Under the deck plate of a floor robot, one stiffener runs fore and aft on each side of the ink well. We need 40 a year. Measure y rearward from the drive axle.

From above, M6 screws arrive on one line at y −100, 50, 105, 152.6, 172.6, 270, 370, 470, 571.4 and 591.4. All side fixings lie 10 mm below the deck: cross members butt against the inner face, held by M6 screws from outside at y 92, 118 and 414; a skirt fixes to the inner face with M5 at y −65 and 15; a prop plate fixes to the outer face with M6 at y −115 and −45.

A gearbox passes 28 mm below the deck. In a collision the prop brings in 2.1 kN, acting 36 mm below the line of the side fixings, or twice that if one corner takes the whole blow.

The collision bends the stiffener by 2,100 × 36 = 76 N m. A 20 mm square bar of 6061-T6 with a 6 mm vertical hole has a section modulus of 933 mm³, so bending gives 81 MPa, or 162 MPa when one corner takes everything. That stays below yield without help from the deck, and 20 mm leaves 8 mm over the gearbox.

The bar is sawn to 730 mm, from y −125 to 605, and drilled and tapped in a jig. All ten upright holes are threaded right through, so the deck, rails and cover brackets need no nuts. The cross members' screws get 6.6 mm clearance holes.

The side holes also go right through at mid-height. One drilled bar therefore fits left or right, and the shop keeps one jig and one spare. The edges are broken on the router, as the bar is too long to tumble.

The part in build123d (millimetres):

```python
"""Side member."""

from typing import NamedTuple
from build123d import *

DOWN = (0, 0, -1)
LEFT = (1, 0, 0)
RIGHT = (-1, 0, 0)
STANDING = (Align.CENTER, Align.CENTER, Align.MIN)
PITCH = {3: 0.5, 4: 0.7, 5: 0.8, 6: 1, 8: 1.25, 16: 1.5}  # M16 is a gland thread
CLEAR = {3: 3.4, 4: 4.5, 5: 5.5, 6: 6.6, 8: 9}


class Holes(NamedTuple):
    """Like holes: their mouths, the drill's way, the diameter (a thread's major) and the full depth."""

    at: list
    along: tuple
    d: float
    depth: float
    thread: float = 0  # length tapped
    reamed: bool = False


def grid(xs, ys):
    return [(x, y) for x in xs for y in ys]


def from_top(points, z, d, depth, **more):
    return Holes([(x, y, z) for x, y in points], DOWN, d, depth, **more)


def from_side(points, x, d, depth, **more):
    return Holes([(x, y, z) for y, z in points], RIGHT if x > 0 else LEFT, d, depth, **more)


LENGTH = 840
BEAM_W = 40
BEAM_Y = -162
BEAM_FACE = BEAM_Y - BEAM_W / 2
BUMPER_REACH = 43
COVER_FRONT = 132
COVER_REAR = LENGTH + BEAM_FACE - BUMPER_REACH - 3
COVER_WALL = 2.6
COVER_BRACKET_HOLES = (18, 38)
MEMBER_W, MEMBER_H, MEMBER_FRONT, MEMBER_REAR = 20, 20, -125, 605
MAST_Y = 105
CROSS_END_DY = 13
BRIDGE_Y = 414
RAIL_SCREW_Y = (-100, 50)
MEMBER_SCREW_Y, SHIELD_SCREW_Y = (MAST_Y, 270, 370, 470), (-65, 15)
BRACKET_SCREW_Y = [y for d in COVER_BRACKET_HOLES for y in (COVER_FRONT + COVER_WALL + d, COVER_REAR - COVER_WALL - d)]
GUSSET_SCREW_Y = (-115, -45)
END_SCREW_Y = (MAST_Y - CROSS_END_DY, MAST_Y + CROSS_END_DY, BRIDGE_Y)
M6_THROUGH = dict(d=6, depth=MEMBER_H, thread=MEMBER_H)
MEMBER_HOLES = [from_top(grid([0], [*RAIL_SCREW_Y, *MEMBER_SCREW_Y, *BRACKET_SCREW_Y]), 0, **M6_THROUGH),
                from_side(grid(END_SCREW_Y, [-MEMBER_H / 2]), MEMBER_W / 2, CLEAR[6], MEMBER_W),
                from_side(grid(SHIELD_SCREW_Y, [-MEMBER_H / 2]), MEMBER_W / 2, 5, MEMBER_W, thread=MEMBER_W),
                from_side(grid(GUSSET_SCREW_Y, [-MEMBER_H / 2]), MEMBER_W / 2, 6, MEMBER_W, thread=MEMBER_W)]


def drill(*groups):
    """Cuts groups of holes into the piece that is being built."""
    for holes in groups:
        core = holes.d - PITCH[holes.d] if holes.thread else holes.d
        with Locations(*[Plane(p, z_dir=holes.along) for p in holes.at]):
            if holes.depth > holes.thread:
                Cylinder(core / 2, holes.depth, align=STANDING, mode=Mode.SUBTRACT)
            if holes.thread:
                Cylinder(holes.d / 2, holes.thread, align=STANDING, mode=Mode.SUBTRACT)


def slab(size, r=0, plane=Plane.XY, at=((0, 0),)):
    """Rectangles with round corners."""
    with BuildSketch(plane) as sketch:
        with Locations(*at):
            RectangleRounded(size[0], size[1], r) if r else Rectangle(size[0], size[1])
    return sketch.sketch


with BuildPart() as member:
    extrude(slab((MEMBER_W, MEMBER_REAR - MEMBER_FRONT), at=[(0, (MEMBER_FRONT + MEMBER_REAR) / 2)]), -MEMBER_H)
    drill(*MEMBER_HOLES)

result = member.part
```
